- Upper half of a case that keeps fingers out of a robot's left belt drive. It goes on from above, once the belt is tight.
- Datum: the wheel's axis, in the belt's middle plane.
- Belt ring: 228 mm in diameter and 20 mm wide, from 8 mm inboard to 12 mm outboard, turning about the datum.
- Pulley: 79 mm in diameter, 14 mm wide, with a 36 mm hub on its inboard side. It stands 102 mm up, anywhere from 135 to 187 mm forward.
- Lower half: takes 3.5 mm screws from above at two seats, one 132 mm behind the datum at its height, one 230 mm forward and 146 mm up. Its outboard side is open ahead of the ring.
- Body panel: 12 mm outboard; it covers everything more than 160 mm forward.
- Load: a hand's push.
- One a year.

The case has to follow a ring, a travelling pulley and an open lower half. For a single piece, nylon powder gives that shape without a mould.

The cavity is 17 mm wide, which leaves 1.5 mm on each side of the pulley. It clears the ring by 4 mm all round and the pulley by 12.5 mm, at every belt setting. Beside the ring the cheeks end at a radius of 116.5 mm, a gap of 2.5 mm. The inboard cheek has the upper half of a 39 mm slot, open below, so the guard drops over the hub.

On the outboard side a 1.5 mm cheek hangs down and shuts the lower half's opening, with 0.4 mm of play. It reaches 187 mm forward, and so laps the body panel by 27 mm. The case is 20 mm wide, so it stays 2 mm off that panel. Its rim is 2 to 2.5 mm thick, and two 8 mm lugs take the screws.

The hanging cheek does not stand a hand's push. Only the rim above holds it: in nylon of 1700 MPa, a strip 100 mm wide bends 7 mm under 1 N at 100 mm below that rim, and the pulley is 1.5 mm behind it. So the body panel's designer is asked to extend that panel, of 6 mm plywood, backward to cover the cheek and take the push. Its edge is to rise 119 mm forward of the datum, from 50 mm below it to its height, and then follow the ring at a radius of 119 mm until it is straight above the datum, where it steps 6.5 mm up to the panel's present edge. That clears the ring by 5 mm. Pushed in by 2 mm, the panel comes to rest on the rims of both halves, which lie at most 200 mm apart. Between them a strip 100 mm wide, in plywood of 4500 MPa, bends 1 mm under 50 N, and the cheek still stays 0.5 mm off the pulley. Without the extension the guard fails its load, so the robot is not to be driven before the panel has it.

The model, in build123d:

```python
"""Left upper guard. Forward is -x, up is y and outboard is z."""

import math
from functools import cache
from build123d import *

TYRE_R = 159
AXLE_Z = TYRE_R
NYLON_PILOT = 2.8  # for 3.5 tapping screws
GEARBOX_X = -166
GEARBOX_FOOT = 71
DEEP_TUBE = 40
RAIL_TOP, RAIL_BOTTOM = AXLE_Z + DEEP_TUBE / 2, AXLE_Z - DEEP_TUBE / 2
BAR_T = 6
TAKE_UP, SLACK_OFF = 21, 31  # 18 and 25 between the pulleys' centres, as ISO 155 asks for an SPZ 887
SLIDE_T = 5
SLIDE_Z = RAIL_TOP + BAR_T
OUTPUT_Z = SLIDE_Z + SLIDE_T + GEARBOX_FOOT
PULLEY_AT = Vector(GEARBOX_X, OUTPUT_Z - AXLE_Z)
PULLEY_TIGHT, PULLEY_SLACK = PULLEY_AT - Vector(TAKE_UP, 0), PULLEY_AT + Vector(SLACK_OFF, 0)
BELT_CENTRES = PULLEY_AT.length
GUARD_OUTSIDE, GUARD_INSIDE, GUARD_RING_R, GUARD_HUB_R = (120.5, 54), (118, 52), 116.5, 19.5
GUARD_W, GUARD_WALL, GUARD_LUG_W, GUARD_LUG_T = 20, 1.5, 12, 8
GUARD_JOINTS, GUARD_FEET_X = [(132, 0), (-230, 146)], (132, -190)  # where the two halves are screwed together, and the lower one to the floor
BATTEN = 25
SCREW_CLEAR = 4
PRINT_PLAY = 0.4  # of holes and pockets in printed pieces


def facing(origin, x_dir, z_dir):
    return Location(Plane(origin, x_dir, z_dir))


def polar(radius, angle):
    return radius * math.cos(math.radians(angle)), radius * math.sin(math.radians(angle))


ON_FLOOR = (Align.CENTER, Align.CENTER, Align.MIN)
CUT = Mode.SUBTRACT


def section(*points, plane=Plane.XZ):
    """A closed outline as a sketch; on Plane.XZ it is the (radius, z) half section of a round piece."""
    with BuildSketch(plane) as sketch:
        with BuildLine():
            Polyline(*points, close=True)
        make_face()
    return sketch.sketch


def holes(d, *spots):
    """Through holes along z."""
    if spots:
        with Locations(*spots):
            Cylinder(d / 2, 2 * BATTEN, mode=CUT)


def rectangle(x0, x1, y0, y1):
    return section((x0, y0), (x1, y0), (x1, y1), (x0, y1), plane=Plane.XY)


def belt_loop(ring_r, pulley_r, pulleys=(PULLEY_AT,)):
    """The outline round a circle on the axle and one at each place of the pulley, taken anticlockwise."""
    circles = [(Vector(), ring_r), *[(pulley, pulley_r) for pulley in pulleys]]
    leaves = [math.degrees(math.atan2((b - a).Y, (b - a).X) - math.acos((r - s) / (b - a).length)) for (a, r), (b, s) in zip(circles, circles[1:] + circles[:1])]
    arcs = [[centre + Vector(*polar(r, start + k * ((end - start) % 360) / 2)) for k in range(3)] for (centre, r), start, end in zip(circles, leaves[-1:] + leaves, leaves)]
    with BuildSketch() as loop:
        with BuildLine():
            for arc, onward in zip(arcs, arcs[1:] + arcs[:1]):
                ThreePointArc(*arc)
                Line(arc[-1], onward[0])
        make_face()
    return loop.sketch


def guard(upper):
    """Half of the left belt's case, with room for the pulley's whole travel.

    The lower half is open outward, for laying the belt on; a cheek of the upper half and the body panel shut it.
    """
    (rear_x, rear_y), (front_x, front_y), floor, far = *GUARD_JOINTS, RAIL_BOTTOM - AXLE_Z, 2 * BELT_CENTRES
    up, travel, outer_wall = Vector(0, 1, 0), (PULLEY_SLACK, PULLEY_TIGHT), Pos(0, 0, GUARD_W / 2 - GUARD_WALL)
    above = section((far, rear_y), (0, rear_y), (0, PULLEY_AT.Y), PULLEY_TIGHT, (PULLEY_TIGHT.X, front_y), (-far, front_y), (-far, far), (far, far), plane=Plane.XY)

    def opening(play, front, step):
        beside_ring = -GUARD_RING_R - 2 - play
        reach = section((front, -far), (beside_ring, -far), (beside_ring, step), (0, step), (0, far), (front, far), plane=Plane.XY)
        return outer_wall * (belt_loop(*[r - play for r in GUARD_INSIDE], travel) & reach)

    with BuildPart() as half:
        extrude(belt_loop(*GUARD_OUTSIDE, travel), GUARD_W / 2, both=True)
        for lug in (rectangle(rear_x - 16, rear_x + 6, floor, rear_y + GUARD_LUG_T), rectangle(front_x - 6, front_x + 20, front_y - 25, front_y + GUARD_LUG_T),
                    rectangle(GUARD_FEET_X[1] - 10, GUARD_FEET_X[1] + 10, floor, PULLEY_AT.Y / 2)):
            extrude(lug, GUARD_LUG_W / 2, both=True)
        extrude(belt_loop(*GUARD_INSIDE, travel), GUARD_W / 2 - GUARD_WALL, both=True, mode=CUT)
        with BuildSketch():
            SlotCenterPoint((PULLEY_SLACK + PULLEY_TIGHT) / 2, PULLEY_TIGHT, 2 * GUARD_HUB_R)
        extrude(amount=-GUARD_W, mode=CUT)
        extrude(above, GUARD_W, both=True, mode=Mode.INTERSECT if upper else CUT)
        if upper:
            extrude(opening(PRINT_PLAY, PULLEY_TIGHT.X + PRINT_PLAY, rear_y), GUARD_WALL, dir=(0, 0, 1))
        else:
            extrude(opening(0, -far, floor), GUARD_WALL, dir=(0, 0, 1), mode=CUT)
            with Locations(*[facing((x, floor), (1, 0, 0), up) for x in GUARD_FEET_X]):
                Cylinder(NYLON_PILOT / 2, 12, align=ON_FLOOR, mode=CUT)
        holes(2 * GUARD_RING_R, (0, 0))
        with Locations(*[facing(joint, (1, 0, 0), up) for joint in GUARD_JOINTS]):
            Cylinder(SCREW_CLEAR / 2 if upper else NYLON_PILOT / 2, 2 * GUARD_LUG_T + 3, mode=CUT)
    return half.part


@cache
def make_left_upper_guard():
    return guard(upper=True)


result = make_left_upper_guard()
```
